A servo motor beside a robot's elbow drives the joint's main reducer through one pair of spur gears. Please design the larger gear.

The pinion has 22 teeth of module 1.5 and 20°, is 12 mm wide, and stands 66 mm from the elbow axis. Your gear bolts to the reducer's centre gear. That has a flange with six M4 threads on a 54 mm circle, and a spigot 41.94 across and 2.5 high. From that flange, a ball bearing of 40 × 52 × 7 must sit between 14 and 21 mm. The housing is 105 mm across up to 13 mm. A fixed 32 mm tube passes through the middle.

At worst it carries 16 N m, at other times up to 1,230 rpm, in grease, with frequent reversals. 300 a year.

Centres of 66 mm and a 22-tooth pinion give 66 teeth, a 3 to 1 step. The tip circle is 102 mm, which leaves 1.5 mm to the housing.

At 16 N m the tooth force is 16 / 0.0495 = 323 N. On a 10 mm face that bends the teeth with only about 50 MPa, so wear decides the material: 16MnCr5, case-hardened 0.5 mm deep to 60 HRC. The face is 2 mm narrower than the pinion, so small errors along the axis don't matter. The teeth are thinned slightly for backlash.

A recess 42 mm across and 3 deep centres the gear on the spigot. The M4 heads sink into the face, clear of the bearing. A hub carries the bearing from 14 to 21 mm, against a 44 mm shoulder. The 34 mm bore clears the tube by 1 mm.

The blank is turned, hobbed and hardened, and the bearing's seat is then ground.

CAD program (CadQuery, mm):

```python
"""Elbow wheel."""

import math
import cadquery as cq

LEAD_IN = 0.5
TIGHT = 0.02  # on the bearing's ground m5 journal
BACKLASH = 0.05  # off each gear's teeth
CLEAR, COUNTERBORE = 4.5, 8  # diameters for the M4 screws

module, teeth, width, hub, screw, circle = 1.5, 66, 10, 40, 4, 54
BEARING_WIDTH = 7
SEAL_BORE = 32


def polar(r, angle):
    return r * math.cos(math.radians(angle)), r * math.sin(math.radians(angle))


def gear_outline(module, teeth):
    """Involute spur teeth of 20 degrees, one of them along x."""
    pitch = module * teeth / 2
    base, root, tip = pitch * math.cos(math.radians(20)), pitch - 1.25 * module, pitch + 1.05 * module

    def half(r):
        unrolled = [math.tan(a) - a for a in (math.radians(20), math.acos(min(base / r, 1)))]
        return math.degrees((math.pi * module / 2 - BACKLASH) / (2 * pitch) + unrolled[0] - unrolled[1])

    sketch = cq.Workplane("XY", origin=(0, 0, -1)).moveTo(*polar(root, -half(root)))
    for k in range(teeth):
        middle = k * 360 / teeth
        if k:
            sketch = sketch.lineTo(*polar(root, middle - half(root)))
        sketch = (
            sketch.threePointArc(polar(pitch, middle - half(pitch)), polar(tip, middle - half(tip)))
            .lineTo(*polar(tip, middle + half(tip)))
            .threePointArc(polar(pitch, middle + half(pitch)), polar(root, middle + half(root)))
        )
    return sketch.close()


tip, seat, bore = module * (teeth + 2) / 2, width + 4, SEAL_BORE / 2 + 1
shoulder, journal = hub / 2 + 2, (hub + TIGHT) / 2
top = seat + BEARING_WIDTH

# The profile with a chamfer on each outer square corner.
profile = [
    (bore + 4, LEAD_IN), (bore + 4 + LEAD_IN, 0),
    (tip - LEAD_IN, 0), (tip, LEAD_IN),
    (tip, width - LEAD_IN), (tip - LEAD_IN, width),
    (shoulder, width),
    (shoulder, seat - LEAD_IN), (shoulder - LEAD_IN, seat),
    (journal, seat),
    (journal, top - LEAD_IN), (journal - LEAD_IN, top),
    (bore + LEAD_IN, top), (bore, top - LEAD_IN),
    (bore, 3 + LEAD_IN), (bore + LEAD_IN, 3),
    (bore + 4, 3),
]

blank = (
    cq.Workplane("XZ")
    .polyline(profile)
    .close()
    .revolve(360, (0, 0, 0), (0, 1, 0))
    .rotate((0, 0, 0), (0, 0, 1), 180 / teeth)
)

gear = blank.intersect(gear_outline(module, teeth).extrude(50))

result = (
    gear.copyWorkplane(cq.Workplane("XY", origin=(0, 0, width)))
    .polarArray(circle / 2, 0, 360, 6)
    .cboreHole(CLEAR, COUNTERBORE, screw + 0.5)
)
```
